- Job: guide a robot's cast base, under 1 t with what it carries, onto its pedestal by crane, and locate it while the bolts go in.
- Datum: the joint face between pedestal pad and base.
- Below it: a 30 mm hole through the 23 mm pad, closed underneath by a steel plate.
- Above it: a 30 mm hole in the base, 80 mm deep. The base is lowered over the part.
- Two are used, 780 mm apart on opposite sides of the centre.
- Eight M24 bolts could shift within their holes until tight; afterwards they carry all working loads.
- The part stays in the pedestal if the base is lifted off again.
- Oily press shop.
- 300 a year.

The sleeve has to stay in the pad yet let a heavy casting slide on and off. It therefore has two diameters. The lower 21 mm is 30.05 mm and presses into the 30 mm hole. Above that it is 29.7 mm, which leaves 0.3 mm of play in the base, so two sleeves 780 mm apart don't jam as long as the spacing of the pads' holes and that of the base's differ by less than 0.3 mm. The pads are welded on, so their holes must be finish-bored after that.

The press diameter ends 2 mm below the joint. The pads are milled after welding, and one may come out thinner than 23 mm. If the press diameter took up the full 23 mm, a 30.05 mm collar would then stand up into the base's 30 mm hole and hold the base off its seat. At 21 mm it stays below the joint on any pad down to that thickness.

The total length is 60 mm. That puts 37 mm above the joint, enough to catch the base before it lands, and well inside the 80 mm hole. A chamfer of about 0.75 mm leads the lower end into the pad. That is enough for pressing, but not for a base on a crane: with 0.15 mm of play on each side, a top with the same chamfer would catch the hole only within about 0.9 mm. So the top 15 mm taper to 24 mm at the tip. The sleeve then catches the hole within 3 mm, and keeps 22 mm of full diameter above the joint and a rim of about 3 mm round the bore.

A 17 mm bore runs right through. The hole in the pad is closed below, so the bore lets trapped air out during pressing.

It is turned and drilled from C45 bar. Blackening gives some protection against rust and adds almost nothing to the fitted diameters.

The model, in build123d:

```python
"""Guide sleeve. z = 0 is its lower end, 23 mm below the joint face; z points up."""

import math
from collections import namedtuple
from build123d import *

Turned = namedtuple("Turned", "start outside inside fillets", defaults=((), ()))
UP = Rot(0, 0, 0)
NEAR = Rot(90, 0, 0)
LEAD = 1  # the largest lead-in chamfer; a twentieth of the radius where that is less
PAD_H = 23
PRESS_END = PAD_H - 2  # stays below the joint face on a pad that is milled thin
GUIDE_SLEEVE = Turned(0, [(30.05, PRESS_END), (29.7, 60)], [(17, 60)])
NOSE_D, NOSE_H = 24, 15  # the tip's diameter, and the length of the taper that leads to it


def flat_face(edges, on, z):
    face = Face(Wire(edges))
    return on * Pos(0, 0, z) * (face if face.normal_at().Z > 0 else -face)


def outline(corners, z=0, on=UP):
    """A sketch through corners (x, y) or (x, y, radius)."""
    points, ends = [Vector(c[0], c[1]) for c in corners], []
    for k, p in enumerate(points):
        radius = corners[k][2] if len(corners[k]) > 2 else 0
        back, ahead = (points[k - 1] - p).normalized(), (points[(k + 1) % len(points)] - p).normalized()
        half = math.radians(back.get_angle(ahead)) / 2
        reach = radius / math.tan(half)
        ends.append((p + back * reach, p + (back + ahead).normalized() * (radius / math.sin(half) - radius) if radius else None, p + ahead * reach))
    edges = []
    for k, (a, middle, b) in enumerate(ends):
        edges += [Edge.make_three_point_arc(a, middle, b)] if middle else []
        edges.append(Edge.make_line(b, ends[(k + 1) % len(ends)][0]))
    return flat_face(edges, on, z)


def half_section(points, on=UP):
    """The sketch of a round piece, through (radius, z) or (radius, z, fillet)."""
    return outline(points, 0, on * NEAR)


def contour(start, steps, side):
    """The (radius, z) points of a turned piece's outside (side 1) or bore (-1), with a chamfer on the edge of each step over 1 mm."""
    points, radii = [], [d / 2 for d, _ in steps]
    beyond = 0 if side > 0 else math.inf
    for k, (r, z0, z1) in enumerate(zip(radii, [start] + [z for _, z in steps], [z for _, z in steps])):
        before, after = (side * (r - other) for other in (radii[k - 1] if k else beyond, radii[k + 1] if k + 1 < len(radii) else beyond))
        first, last = (min(LEAD, step / 2, r / 20) if step > 1 and r else 0 for step in (before, after))
        points += [(r - side * first, z0), (r, z0 + first)] if first else [(r, z0)]
        points += [(r, z1 - last), (r - side * last, z1)] if last else [(r, z1)]
    return points


def filleted(points, fillets):
    """An outside contour with a radius at the root of each of these shoulders, or in place of the chamfer at its rim."""
    points = list(points)
    for z, radius in fillets:
        root, rim = sorted((k for k, p in enumerate(points) if p[1] == z), key=lambda k: points[k])
        if radius > 0:
            points[root] = (*points[root], radius)
        else:
            points[rim] = (points[2 * rim - root][0], z, -radius)
            del points[2 * rim - root]
    return points


def lathe_section(piece):
    inside = piece.inside or [(0, piece.outside[-1][1])]
    bore = contour(piece.start, inside, -1)
    return half_section(filleted(contour(piece.start, piece.outside, 1), piece.fillets) + bore[::-1])


def cut(*patterns):
    """Takes holes, seats and faced stock out of the part that is being built."""
    for p in patterns:
        r, top = p.d / 2, p.over or 0.5
        if p.sink:
            points = [(p.head / 2, top), (p.head / 2, -p.sink), (r, -p.sink)]
        else:
            points = [(r + p.lead, top), (r + p.lead, 0), (r, -p.lead)] if p.lead else [(r, top)]
        if p.tap and not p.through:
            core, floor = r - p.tap / 2, -p.depth - 2 * p.tap
            points += [(r, -p.depth), (core, -p.depth), (core, floor), (0, floor)]
        else:
            points += [(r, -p.depth - 0.5 * p.through), (0, -p.depth - 0.5 * p.through)]
        tool = Solid.revolve(half_section([(0, top), *points]), 360, Axis.Z)
        add([place * tool for place in p.at], mode=Mode.SUBTRACT)


def turned(piece, *patterns):
    with BuildPart() as part:
        revolve(lathe_section(piece), Axis.Z)
        cut(*patterns)
    return part.part


def make_guide_sleeve():
    """Its tapered nose catches the base's hole."""
    d, end = GUIDE_SLEEVE.outside[-1]
    lean = (d - NOSE_D) / 2 / NOSE_H  # the cutting tool runs 1 mm past both ends of the taper
    with BuildPart() as part:
        add(turned(GUIDE_SLEEVE))
        revolve(half_section([(NOSE_D / 2 - lean, end + 1), (d / 2 + lean, end - NOSE_H - 1), (d / 2 + lean, end + 1)]), Axis.Z, mode=Mode.SUBTRACT)
    return part.part


result = make_guide_sleeve()
```
